Needed: the impeller for a small centrifugal pump on a spraying drone, 4,000 a year. It should deliver 6 L/min of water with crop chemicals at about 1 bar.

The motor turns it at 7,000 rpm, anticlockwise seen from the motor, with 0.04 N m lasting and 0.08 N m at peak. Take the motor's wet face as datum. The shaft is 5 mm in diameter; from 1.5 to 11.5 mm off that face it has a flat, 2 mm from its axis, and there it ends. The shaft has no thread.

The chamber round it is about 49 mm in bore and 15 mm deep, and the liquid enters along the axis through a 25 mm opening opposite the motor. Nothing may touch the walls. The pump runs wet, without a shaft seal.

Pressure comes from tip speed. The vanes reach a radius of 21.5 mm, which at 7,000 rpm gives 15.7 m/s, and ½ x 1000 x 15.7² = 1.2 bar before losses. That leaves a little over 1 bar, to be confirmed by test.

Six vanes, swept backward against the rotation, stand on a 44 mm disc. They are open toward the inlet, so the whole impeller is moulded between two plain mould halves, and bits in the liquid can wash out. The vanes are about 1.7 mm thick and stand 9.5 mm above the disc.

PP-GF30 resists the chemicals and stays stiff. The hub is 10 mm across and as long as the shaft's flat. Its hole tapers from 4.96 mm near the disc's back to 4.93 mm at the hub's end, and has the same flat, which carries the torque. Along the shaft only the press fit holds it, while about 0.5 bar more behind the disc than before it pushes the impeller toward the inlet with 0.05 x 1520 = 76 N. That is why the hole's draft is only 0.1°. With 0.55° only the last 3.6 mm would be under size, and once the plastic has relaxed they would hold about 80 N, or 40 N if the hole came out 0.02 mm wide. With 0.1°, and the 4.93 mm held within 0.02 mm, about 9.5 mm grip, with about 200 N at the least. In the last 0.5 mm before the disc's back the hole opens to 5.2 mm, so that the shaft's end enters without shaving the plastic. The mould's core pin is polished lengthwise, so that the impeller comes off it in spite of the small draft. The disc's back sits 1.5 mm off the motor's face.

CAD program (build123d, mm):

```python
"""Pump impeller. z runs along the shaft toward the motor, whose wet face lies at z = 70."""

from functools import cache
from math import radians, tan
from build123d import *

CUT = Mode.SUBTRACT


def slope(angle):
    return tan(radians(angle))


def oblong(x0, x1, y0, y1):
    return [(x0, y0), (x1, y0), (x1, y1), (x0, y1)]


def inset(corners, by):
    """The outline with every side moved inward."""
    ring = list(zip(corners[-1:] + corners[:-1], corners, corners[1:] + corners[:1]))
    hand = 1 if sum(b[0] * c[1] - c[0] * b[1] for _, b, c in ring) > 0 else -1
    moved = []
    for a, b, c in ring:
        before, after = (Vector(b) - Vector(a)).normalized(), (Vector(c) - Vector(b)).normalized()
        step = Vector(0, 0, hand).cross(before + after) * (by / (1 + before.dot(after)))
        moved.append((b[0] + step.X, b[1] + step.Y))
    return moved


def contour(corners, z=0, radius=0):
    wire = Wire.make_polygon([(x, y, z) for x, y in corners])
    return Face(wire).fillet_2d(radius, wire.vertices()).outer_wire() if radius else wire


def prism(corners, z0, z1, draft=0, radius=0, on=Plane.XY, lean=(0, 0)):
    """The outline extruded from z0 to z1. It narrows by the draft on the way, and leans by so much in x and y for each mm."""
    if not draft and lean == (0, 0):
        return on * Solid.extrude(Face(contour(corners, z0, radius)), (0, 0, z1 - z0))
    less = abs(z1 - z0) * slope(draft)
    far = [(x + lean[0] * (z1 - z0), y + lean[1] * (z1 - z0)) for x, y in inset(corners, less)]
    return on * Solid.make_loft([contour(corners, z0, radius), contour(far, z1, radius and max(radius - less, 0.3))], ruled=True)


def post(at, d, z0, z1, draft=0, on=Plane.XY):
    """A round boss or core pin, d across at z0."""
    base, high = Plane((at[0], at[1], z0), x_dir=(1, 0, 0), z_dir=(0, 0, z1 - z0)), abs(z1 - z0)
    return on * (Solid.make_cone(d / 2, d / 2 - high * slope(draft), high, base) if draft else Solid.make_cylinder(d / 2, high, base))


def flatted(d, flat, z0, z1, draft=0):
    """A shaft, or its hole, with one flat."""
    return (post((0, 0), d, z0, z1, draft) & prism(oblong(-d, flat, -d, d), z0, z1, draft)).solid()


IMPELLER_BACK = 68.5


@cache
def make_impeller():
    with BuildPart() as impeller:
        add(post((0, 0), 44, IMPELLER_BACK, IMPELLER_BACK - 2, 2))
        add(post((0, 0), 10, IMPELLER_BACK - 1, IMPELLER_BACK - 10, 1))
        add([Rot(0, 0, 60 * k) * prism([(9, 0), (15, -3), (19, -10), (19.9, -8.3), (16.2, -1.6), (9.6, 1.7)], IMPELLER_BACK - 1, IMPELLER_BACK - 11.5, 1) for k in range(6)])
        add(flatted(4.93, 1.965, IMPELLER_BACK - 10, IMPELLER_BACK, -0.1), mode=CUT)  # under the shaft's size all along, to hold against the thrust
        add(flatted(4.9, 1.93, IMPELLER_BACK - 0.6, IMPELLER_BACK, -15), mode=CUT)  # lead-in for the shaft's end
    return impeller.part


result = make_impeller()
```
